A conveyor's drums must shift a little to tension the belt and make it run straight. Each drum end has one of these plates between its bearing unit and the conveyor's side plate.

- Datum: the drum's axis.
- The drum's shaft is 20 mm in diameter and passes through.
- The bearing unit bolts on from outside, with two 10 mm holes 35.5 mm above and below the axis.
- The side plate has two M6 threads, 25 mm above and below the axis and 42 mm toward the conveyor's middle. Its opening for the shaft is 36 mm wide.
- At one end of the drive drum, a gearmotor sits on the shaft outside the bearing unit. It is bolted to the side plate through two 14 mm spacers, 40 mm above and below the axis and 72 mm toward the conveyor's middle, by M6 screws in 6.6 mm holes.
- Adjustment: 6 mm each way along the conveyor.
- The belt is tensioned until it pulls each plate with up to 700 N.
- Oil and solvent drip here.
- Yearly need: 24.

The plate only has to slide, clamp and hold a bearing, so it stays flat: 8 mm 304 stainless steel, cut by laser. Eight millimetres let the bearing's two M8 screws grip over 6.4 mm of thread, so no nuts are needed in the narrow space behind.

Two slots, 7 mm wide with 12 mm between their end centres, run along the conveyor over the side plate's M6 threads. They give the 6 mm each way at the return drum, but the drive drum misses it: the gearmotor's bolts leave that drum 0.3 mm of play, and even without them the plate would meet the spacers after 3 mm. To free it, the gearmotor needs a longer foot with slots in place of its round holes, 6.6 mm wide with 12 mm between their end centres. The plate's inner edge must also come back 4 mm, to 58 mm from the axis, which leaves 1 mm to the spacers at full travel. Until then the drive drum is set square and stays put, and the belt is tensioned and steered at the return drum, where each end moves by itself. Two M6 screws at about 6 kN each hold 1,800 N by friction at 0.15, against 700 N.

The shaft's hole is 24 mm, 2 mm clear all round. The plate is 100 mm high and 92 mm long, so it covers the side plate's opening in width at both ends of its travel.

The part in build123d (millimetres):

```python
"""Take up plate. Carries a drum's bearing, and slides in its slots to tension and track the belt; the origin is on the drum's axis, x is upright, and -y points to the conveyor's middle."""

from build123d import *

FLANGE_BOLT, JOURNAL_HOLE, TAKE_UP_T, TAKE_UP, TAKE_UP_SCREWS = 35.5, 24, 8, 6, [(z, -42) for z in (-25, 25)]
CUT = Mode.SUBTRACT

with BuildPart() as piece:
    with BuildSketch():
        with Locations((0, 30)):
            RectangleRounded(100, 92, 5, align=(Align.CENTER, Align.MAX))
        Circle(JOURNAL_HOLE / 2, mode=CUT)
        with Locations((-FLANGE_BOLT, 0), (FLANGE_BOLT, 0)):
            Circle(8 / 2, mode=CUT)
        with Locations(*TAKE_UP_SCREWS):
            SlotCenterToCenter(2 * TAKE_UP, 7, rotation=90, mode=CUT)
    extrude(amount=TAKE_UP_T)

result = piece.part
```
